- Job: close the foot of an outdoor steel meter box, let load conduits out and let water drain.
- Datum: centreline x; depth from the rear of the box's back; heights from this part's underside (mm).
- Box: back's inner face at depth 1.2. Side walls' inner faces at x ±100.3 up to depth 61, stepping in to ±97.3 by 64.
- Cover: front sheet's inner face at depth 83.8; its lower flange runs below this part from depth 74 forward.
- A latch keeper, x ±15, lies against the underside from depth 70.5 forward and needs a flat lap.
- Openings, closed until used: two of 44 (locknuts 58 across), one of 22.2, one of 7 for an earth wire.
- Side conduits' locknuts come down to 11.3 above the underside.
- The back has a knockout for up to 1-1/2 inch conduit at x 0, centred 40.3 above the underside; that size's locknut is about 65 across.
- Rain outdoors; 50,000 a year.

A flat floor with four upturned flanges can be spot welded to the box from inside. I make it from 1.2 mm galvanised steel, like any painted outdoor sheet; it is pierced and blanked in dies, then folded on the brake.

The flanges are 11 mm high, just under the side conduits' locknuts. At full height the rear one would be too high for a 1-1/2 inch conduit in the back: its locknut comes down to 40.3 - 32.5 = 7.8 mm, so it would foul the flange by 3.2 mm. The rear flange is therefore notched down to 6 mm above the underside over x ±20, which leaves 1.8 mm under the locknut; at the flange's full height the locknut reaches only x ±14.1. Those at the sides stop at depth 60, because the walls step in beyond it. Forward of that the floor is 194 mm wide, and its front face lies at 81.6, which leaves 2.2 mm to the cover.

The 44 mm knockouts sit at x ±62, depth 42. Their 58 mm locknuts then end at depth 71, 3 mm short of the cover's flange, and well to the side of the keeper. The slugs hang on ties 3 mm wide. Two 3.2 mm holes near the front corners drain the box, along with the open corners between the flanges.

The part in CadQuery (millimetres):

```python
"""Bottom, upright: x across, y toward the wall (depth is -y), z up from the underside."""

import cadquery as cq

T = 1.2
BEND_R = 1.2
BOX_W = 203
KO_H, KO_CRACK, TIE_W = 0.9, 0.04, 3  # knockouts are sheared through but for their ties; the coat seals the crack
TIES = {22.2: 1, 35: 2, 44: 2, 50.4: 3, 7: 1}  # by diameter: 1/2, 1, 1-1/4 and 1-1/2 inch conduit, earth wire; this part uses only 22.2, 44 and 7
FLANGE_H, LIP_Z, END_FLANGE_W, SIDE_FLANGE_Z = 11, 81.6, 194, (4, 60)
REAR_NOTCH_W, REAR_NOTCH_Z = 40, 6  # the rear flange clears the locknut of a 1-1/2 inch conduit in the back
FLOOR_KOS = [*[((s * 62, -42), 44) for s in (-1, 1)], ((0, -48), 22.2)]  # their locknuts clear the keeper and the cover's flange
FLOOR_SLUGS = FLOOR_KOS + [((35, -18), 7)]
DRAIN_D, DRAINS = 3.2, [(-88, -66), (88, -66)]


def folded(width, length):
    """A strip bent up at both ends of its width, centred on the plane of its section."""
    outside = (
        cq.Workplane("XY")
        .box(width, length, FLANGE_H, centered=(True, True, False))
        .edges("|Y and <Z")
        .fillet(BEND_R + T)
    )
    inside = (
        cq.Workplane("XY")
        .box(width - 2 * T, length, FLANGE_H, centered=(True, True, False))
        .edges("|Y and <Z")
        .fillet(BEND_R)
        .translate((0, 0, T))
    )
    return outside.cut(inside)


def slug(d):
    """A knockout's slug, hanging on its ties in a hole of diameter d through sheet that lies on z = 0."""
    plane = cq.Workplane("XY", origin=(0, 0, KO_H))
    ties = plane.polarArray(d / 2, 90, 360, TIES[d]).rect(TIE_W, TIE_W).extrude(T)
    return (
        plane.circle(d / 2 - KO_CRACK)
        .extrude(T)
        .union(ties)
        .intersect(plane.circle(d / 2 + KO_CRACK).extrude(T))
    )


bottom = (
    folded(LIP_Z - T, END_FLANGE_W)
    .rotate((0, 0, 0), (0, 0, 1), 90)
    .translate((0, -(LIP_Z + T) / 2, 0))
)
bottom = bottom.union(
    folded(BOX_W - 2 * T, SIDE_FLANGE_Z[1] - SIDE_FLANGE_Z[0])
    .translate((0, -sum(SIDE_FLANGE_Z) / 2, 0))
)
bottom = bottom.cut(
    cq.Workplane("XY")
    .box(REAR_NOTCH_W, 6 * T, FLANGE_H, centered=(True, True, False))
    .translate((0, 0, REAR_NOTCH_Z))
)
bottom = bottom.cut(cq.Workplane("XY").pushPoints(DRAINS).circle(DRAIN_D / 2).extrude(T))
for (x, y), d in FLOOR_SLUGS:
    bottom = bottom.cut(cq.Workplane("XY").center(x, y).circle(d / 2).extrude(T))
    bottom = bottom.union(slug(d).translate((x, y, 0)))

result = bottom
```
